Between a robot's deck and the sheet that carries its goods stands one support, loaded with up to 600 N downward when all goods lie at its end. The datum is the middle of its underside, x across, y forward, z up. Below, it rests on two 20 mm spacers at x ±26, each over an M5 thread in the deck, 37 mm down. The sheet lies on top at z = 120, and M5 screws come down through it at x ±42, y = 10.

A long screwdriver must pass right through the support in y, at x ±30 and heights of 36 and 54 mm, to reach screws further on. The support is in plain view, indoors, and gets wiped down. Yearly need: 1,000.

A support that is open lengthways and flat above and below is a ring, so I cut it from square tube: 120 × 120 mm with 8 mm walls, sawn 48 mm long. At 1,000 a year this needs no bending or welding, only a saw and one jig for drilling, countersinking and tapping.

The load does not set the wall. Each upright brings 300 N down 30 mm outside its spacer, which bends the bottom wall at the screw hole with 300 × 30 / (37 × 8² / 6) = 23 MPa. The 8 mm is there for the fastenings: it gives the M5 threads in the top 1.6 diameters of depth, and the bottom room for countersunk heads.

The deck screws go in from inside the ring at x ±26. Two 12 mm holes in the top wall above them let the driver down. The opening of 104 × 104 mm leaves the lengthways path free. 6063-T6 is the usual alloy for such tube; the leg is tumbled and powder coated for its visible place.

The part in CadQuery (millimetres):

```python
"""Pedestal leg."""

import cadquery as cq

CLEAR = {3: 3.4, 4: 4.5, 5: 5.5, 6: 6.6}
COUNTERSINK_M5 = 11.2  # ISO 10642
LEG_W, LEG_D, LEG_WALL, LEG_Y, LEG_Z, LEG_SCREW_X = 120, 48, 8, -100, 314, 26
ARM_T = 4
ARM_TOP = 438
BIN_PINS = [(side * 42, y) for y in (-90, 130) for side in (1, -1)]

SIDES = (1, -1)
LEG_H = ARM_TOP - ARM_T - LEG_Z
LEG_ACCESS_D, LEG_R = 12, 12

screws = [(side * LEG_SCREW_X, 0) for side in SIDES]
floor = cq.Workplane("XY", origin=(0, 0, LEG_WALL))
top = cq.Workplane("XY", origin=(0, 0, LEG_H))

opening = (
    floor.box(LEG_W - 2 * LEG_WALL, LEG_D, LEG_H - 2 * LEG_WALL, centered=(True, True, False))
    .edges("|Y")
    .fillet(LEG_R - LEG_WALL)
)

leg = (
    cq.Workplane("XY")
    .box(LEG_W, LEG_D, LEG_H, centered=(True, True, False))
    .edges("|Y")
    .fillet(LEG_R)
    .cut(opening)
    .copyWorkplane(floor)
    .pushPoints(screws)
    .cskHole(CLEAR[5], COUNTERSINK_M5, 90, depth=LEG_WALL)
    .copyWorkplane(top)
    .pushPoints(screws)
    .hole(LEG_ACCESS_D, depth=LEG_WALL)
    .copyWorkplane(top)
    .pushPoints([(x, y - LEG_Y) for x, y in BIN_PINS[:2]])
    .hole(5, depth=LEG_WALL)
)

result = leg
```
